Two thin steel plates form the core of a leg pad on a rehabilitation machine. A square arm holds them apart near their rear edge. Posts have to do the same at the front, so that both plates share the load.

- The plates are mild steel, 2.28 mm thick, level, and 19 mm apart.
- Taking the middle of the arm as datum, the posts stand 115 mm ahead of it, 28 mm to either side of the pad's centre line.
- Over the middle of each post, both plates have a 4 mm hole.
- Someone may lean on the pad with 300 N; one post may have to take all of it.
- Foam is bonded to the plates' outer faces, so nothing may stand out there.
- The core is painted after it is joined.
- Each machine has two pads with two posts each: 400 posts a year.

Nothing may show on the plates' outer faces, so screws and rivets are out and the posts are welded between the plates. Mild steel suits that, and matches them.

Each post is a 19 mm length of 25 × 2 mm round tube, sawn square. Its length sets the gap at the front to that at the arm. The wall has 145 mm² of section, so even the full 300 N gives only 2 MPa. The diameter is there for the joint: it gives about 78 mm of weld line on the first plate, which is welded all round while the other is still off, and spreads the load over thin sheet better than a slim pin would. Once the second plate is on, the torch can't get into the 19 mm gap. From outside it reaches only the half of each post that faces the plates' edges, about 14 mm in, so that plate gets some 39 mm of weld. That is enough: with a 2 mm fillet, 1.4 mm in the throat, the full 300 N gives under 6 MPa.

A tube closed by two plates would trap hot gas during welding. The open bore lies under the plates' 4 mm holes, which let it out. The post itself needs no drilling, so one saw cut per piece is nearly all the work.

CAD program (CadQuery, mm):

```python
"""Pad post."""

import cadquery as cq

TUBE_WALL = 2
PAD_ARM = 19
POST_D = 25

result = (
    cq.Workplane("XY")
    .circle(POST_D / 2)
    .circle(POST_D / 2 - TUBE_WALL)
    .extrude(PAD_ARM / 2, both=True)
)
```
